In a motor-driven pipette, a push has to cross from a slider in the handle to the crossbar that carries the pistons, and the head must be free to swivel and to be taken off. Measured from the crossbar's top face, the slider's flat underside is 41.3 mm up; the crossbar is 8 mm high with a 0.5 mm clip under it, both with a 2.4 mm hole on the axis, and the part moves 22.3 mm through a fixed bore that narrows to 5.1 mm. It carries up to 50 N in compression, goes through 121 °C steam with the head but without that load, and is needed 12,000 times a year.

Only a push has to be passed on, so a plain round rod does it. Its flat end rests on the slider without a coupling, can turn there when the head swivels, and parts from it when the head comes off.

I mould it in PP-GF30, which bears the steam. The rod is 4.5 mm across, which leaves 0.3 mm a side in the narrowest bore, and 41.3 mm long, to fill the distance from crossbar to slider. A 0.5 mm chamfer leaves a 3.5 mm face at the top; there 50 N gives 50/9.6 = 5.2 MPa, the highest that the push causes in the rod.

The foot has a 1.8 mm hole, 8.3 mm deep, for a 2.2 x 16 mm tapping screw from below. Clip and crossbar use 8.5 mm of the screw, so 7.5 mm bites in the rod and 0.8 mm stays free at the end. The screw can therefore draw the foot tight onto the crossbar.

The model, in CadQuery:

```python
"""Pushrod. A screw draws its foot tight onto the crossbar"""

import cadquery as cq

PILOT = 1.8
STROKE = 15.3
BLOW_OUT = 2
EJECT = 5
TRAVEL = STROKE + BLOW_OUT + EJECT
CROSSBAR_Z = 119
CROSSBAR_H = 8
PUSHROD_D = 4.5
COLLAR_TOP = 146
SLIDER_Z = COLLAR_TOP + TRAVEL

PUSHROD_L, PUSHROD_HOLE = SLIDER_Z - CROSSBAR_Z - CROSSBAR_H, 8.3

pushrod = (
    cq.Workplane("XY")
    .circle(PUSHROD_D / 2)
    .extrude(PUSHROD_L)
    .faces(">Z")
    .chamfer(0.5)
    .cut(cq.Workplane("XY").circle(PILOT / 2).extrude(PUSHROD_HOLE))
)

result = pushrod
```
